- Background: a survey drone's tailplane comes off by hand for transport. A fixed seat on the tail cone has to receive it.
- Datum: the front tailplane screw, on the centreline; the joint plane is 7.7 mm above the cone's crown there.
- Cone: about 74 mm wide and 79 high, with 11 mm holes at 0 and 117 aft and a 20 mm cable hole at 63.
- Tailplane: flat underside, 44 mm wide and tapering to its ends, about 108 ahead and 211 aft, with two seats 9 mm deep at 0 and 117. The rear one is round, 12.2 across; the front one is a slot of that width. An M5 thumb screw comes down through each.
- Connector at 63 aft: body 17 × 10.4, long side fore and aft, screws 25 apart. The tailplane must be aligned before its halves meet. A foam seal on the tailplane, 41 × 22 outside, beds round it on the joint plane.
- Load: about 60 N up or down.
- Outdoors, in the airstream. Yearly need: 150.

The top is flat, the underside follows a tapering cone, and the outside should be a fairing. Sintered PA12 makes that in one piece, which is bonded to the cone and painted.

Two 12 mm spigots stand 8.5 mm above the joint plane, with chamfered tips. They enter the tailplane's seats before the connector meets, and each has a 6.4 mm bore, 12 mm deep, for an M5 threaded insert. The 60 N is small for two M5 screws.

The spigots end 0.5 mm short of the seats' 9 mm. At the full 9 mm, one that came out 0.2 mm tall would hold the joint open by as much. At 8.5 mm they still enter first, as the connector's shells overlap by only 5.4 mm. The usual M5 insert wants the 6.4 mm bore, and 6 mm would be 0.4 mm too tight. The wall left round it is 2.8 mm.

Below, two 10.5 mm posts drop into the cone's 11 mm holes, so the saddle finds its own place while the glue cures.

The body is left solid, since only 7 to 8 mm separate joint plane and crown. Its sides reach further down round the cone, which widens the bond. An 18 × 11.6 mm window takes the connector over the cable hole.

CAD program (CadQuery, mm):

```python
"""Tail saddle. x runs to the left, y aft from the drone's nose, z up from the floor it stands on.
The front tailplane screw is at x = 0, y = 1511, and the joint plane at z = 324."""

import cadquery as cq
from math import cos, hypot, pi, sin

BOND = 0.16  # glue line
LEAD_IN = 0.8
FUSELAGE_ROWS = [(0, 7, 233, 247, 2), (30, 32, 217, 270, 2.15), (80, 61, 198, 303, 2.3), (160, 89, 176, 343, 2.3), (260, 108, 158, 376, 2.3),
                 (380, 118, 148, 396, 2.3), (520, 117, 149, 402, 2.3), (680, 107, 161, 395, 2.3), (850, 91, 178, 379, 2.3), (1000, 75, 196, 363, 2.3),
                 (1160, 58, 214, 344, 2.3), (1320, 45, 228, 327, 2.3), (1480, 37, 238, 317, 2.2), (1620, 35, 245, 317, 2.1), (1730, 35, 250, 320, 2),
                 (1770, 35, 250, 320, 2)]
TAIL_Y = 1770
SADDLE_ROWS = [(1392, 3, 306, 316, 2), (1415, 10, 296, 332, 2.2), (1450, 17, 288, 346, 2.4), (1510, 22, 286, 346, 2.8), (1630, 22, 286, 344, 2.8),
               (1690, 14, 292, 343, 2.4), (1722, 3, 306, 334, 2)]
SADDLE_Z, TAIL_SCREWS, TAIL_PLUG_Y = 324, (1511, 1628), 1574
TAIL_PLUG_L = 31
POST_D = 10
TAIL_PILOT = 332.5  # the spigots' tops, 0.5 short of the ends of their seats
PILOT_D = 12


class Batten:
    """Smooth curves through rows, over their first column. They never overshoot, unless faired like a bent batten."""

    def through(self, rows, fair=False):
        self.rows, self.ys = rows, [r[0] for r in rows]
        steps = [b - a for a, b in zip(self.ys, self.ys[1:])]
        rates = [[(v - u) / h for u, v in zip(a, b)] for a, b, h in zip(rows, rows[1:], steps)]
        self.slopes = [rates[0], *([2 * p * q / (p + q) if p * q > 0 else 0 for p, q in zip(a, b)] for a, b in zip(rates, rates[1:])), rates[-1]]
        for _ in range(20 * fair):
            self.slopes[0] = [(3 * r - s) / 2 for r, s in zip(rates[0], self.slopes[1])]
            for k, (g, h) in enumerate(zip(steps, steps[1:]), 1):
                self.slopes[k] = [(h * (3 * p - a) + g * (3 * q - b)) / (2 * (g + h))
                                  for p, q, a, b in zip(rates[k - 1], rates[k], self.slopes[k - 1], self.slopes[k + 1])]

    def row(self, y):
        k = min(max(sum(v <= y for v in self.ys) - 1, 0), len(self.ys) - 2)
        h = self.ys[k + 1] - self.ys[k]
        t = (y - self.ys[k]) / h
        return [(1 + 2 * t) * (1 - t) ** 2 * a + t * (1 - t) ** 2 * h * p + t * t * (3 - 2 * t) * b + t * t * (t - 1) * h * q
                for a, b, p, q in zip(self.rows[k], self.rows[k + 1], self.slopes[k], self.slopes[k + 1])][1:]


class Hull(Batten):
    """A streamlined body along y through its rows. inset is a depth under its outer face."""

    def along(self, rows, stations, fair=False):
        self.through(rows, fair)
        self.stations = stations
        return self

    def sizes(self, y, inset=0):
        """Half width, half height, height of the middle, fullness."""
        wide, keel, crown, full = self.row(y)
        side, under, over, _ = (inset * hypot(1, b - a) for a, b in zip(self.row(y - 0.5), self.row(y + 0.5)))
        return max(wide - side, 0.4), max((crown - over - keel - under) / 2, 0.4), (crown - over + keel + under) / 2, full

    def points(self, y, inset):
        """Round a section from the right flank over the crown."""
        wide, high, mid, full = self.sizes(y, inset)
        turns = [(-cos(k * pi / 12), sin(k * pi / 12)) for k in range(24)]
        return [cq.Vector(wide * c * (r := (abs(c) ** full + abs(s) ** full) ** (-1 / full)), y, mid + high * s * r) for c, s in turns]

    def section(self, y, inset=0):
        points = self.points(y, inset)
        return cq.Wire.assembleEdges([cq.Edge.makeSpline(points, periodic=True, parameters=list(range(len(points) + 1)))])

    def solid(self, inset=0):
        return cq.Workplane(obj=cq.Solid.makeLoft([self.section(y, inset) for y in self.stations]))


def spaced(*marks):
    """Stations from marks that alternate place, step, place."""
    out = []
    for a, step, b in zip(marks[::2], marks[1::2], marks[2::2]):
        count = max(round((b - a) / step), 1)
        out += [a + (b - a) * k / count for k in range(count)]
    return [*out, marks[-1]]


FUSELAGE = Hull().along(FUSELAGE_ROWS, spaced(0, 5, 15, 7.5, 30, 12, 80, 20, 160, 33, 260, 55, 1620, 37, 1730, 20, TAIL_Y), fair=True)
SADDLE = Hull().along(SADDLE_ROWS, spaced(SADDLE_ROWS[0][0], 11, SADDLE_ROWS[-1][0]))

screws = [(0, y) for y in TAIL_SCREWS]

# everything above the joint plane
above = cq.Workplane("XY", origin=(0, TAIL_PLUG_Y, SADDLE_Z)).box(100, 500, 50, centered=(True, True, False))

posts = cq.Workplane("XY", origin=(0, 0, SADDLE_Z - 14)).pushPoints(screws).circle((POST_D + 0.5) / 2).extrude(13)

# spigots with a lead-in, down from their tops
pilots = (
    cq.Workplane("XY", origin=(0, 0, TAIL_PILOT))
    .pushPoints(screws)
    .circle(PILOT_D / 2)
    .extrude(-(TAIL_PILOT - SADDLE_Z + 0.5))
    .faces(">Z")
    .edges()
    .chamfer(LEAD_IN)
)

saddle = SADDLE.solid().cut(above).cut(FUSELAGE.solid(-BOND)).union(posts).union(pilots)

saddle = (
    saddle.copyWorkplane(cq.Workplane("XY", origin=(0, 0, TAIL_PILOT)))
    .pushPoints(screws)
    .hole(6.4, 12)  # 6.4 for M5 inserts
)

# D-sub connector: a window for its body and pilot holes
saddle = (
    saddle.copyWorkplane(cq.Workplane("XY", origin=(0, TAIL_PLUG_Y, SADDLE_Z)))
    .rect(2 * 5.8, TAIL_PLUG_L - 2 * 6.5)
    .cutBlind(-15)
    .pushPoints([(0, y * (TAIL_PLUG_L - 6) / 2) for y in (1, -1)])
    .hole(1.8, 8)
)

result = saddle
```
